In a cell analyser, laser beams cross a flow cell and run on toward a light detector. The detector must see only light that cells scatter slightly sideways, so something has to stop the direct beams. Origin: the flow cell's axis at the top of the optical plate; x along the beams.
- The beams run at a height of 20 mm, in one upright plane.
- Plate: aluminium, 10 mm thick, with a 6 mm through-hole at x = 28 mm.
- Detector: a round window 8 mm across at x = 55 mm, centred on the beams. Light must reach it on both sides of the blocker.
- Neighbours: the flow cell's body ends at x = 18 mm, and the detector's post begins at x = 43 mm.
- It must not shift once the optics are aligned, nor throw bright reflections back.
- 400 a year.

The blocker must be narrow where the beams meet it and firm where it stands, so it is a stepped peg, turned from 8 mm aluminium bar.

The tip is 2.5 mm across. Seen from the flow cell, its shadow on the detector's window is 2.5 x 55 / 28 = 4.9 mm wide, which leaves about 1.5 mm of the 8 mm window open on each side. A 4 mm tip would shadow 7.9 mm and leave the detector almost blind. The tip runs from 16 to 23.5 mm above the plate, so the beams at 20 mm strike it near the middle.

Below the tip the peg keeps the bar's 8 mm, and its shoulder on the plate sets the height. The foot is 6.03 mm across for a press fit in the 6 mm hole, over the plate's full 10 mm, with a chamfer to start it. It has no adjustment that could drift. Peg and plate are both aluminium, so warmth doesn't loosen the fit.

Black anodising cuts reflections; the foot is left bare to keep its size.

The model, in FreeCAD:

```python
"""Blocker peg. Origin: the peg's own axis at the underside of the plate, z up; BEAM_Z counts from the plate's top."""

import FreeCAD as App
import Part
from FreeCAD import Vector

PLATE_T = 10
BEAM_Z = 20
PEG_BODY = 8
PEG_D = 6.03
PEG_L = PLATE_T + BEAM_Z - 4


def rod(d, z0, z1):
    return Part.makeCylinder(d / 2, z1 - z0, Vector(0, 0, z0))


peg = rod(PEG_D, 0, PLATE_T)
peg = peg.makeChamfer(0.5, [e for e in peg.Edges if e.CenterOfMass.z < 0.01])
peg = peg.fuse(rod(PEG_BODY, PLATE_T, PEG_L))
peg = peg.fuse(rod(2.5, PEG_L, PEG_L + 7.5))

result = peg.removeSplitter()
Part.show(result)
```
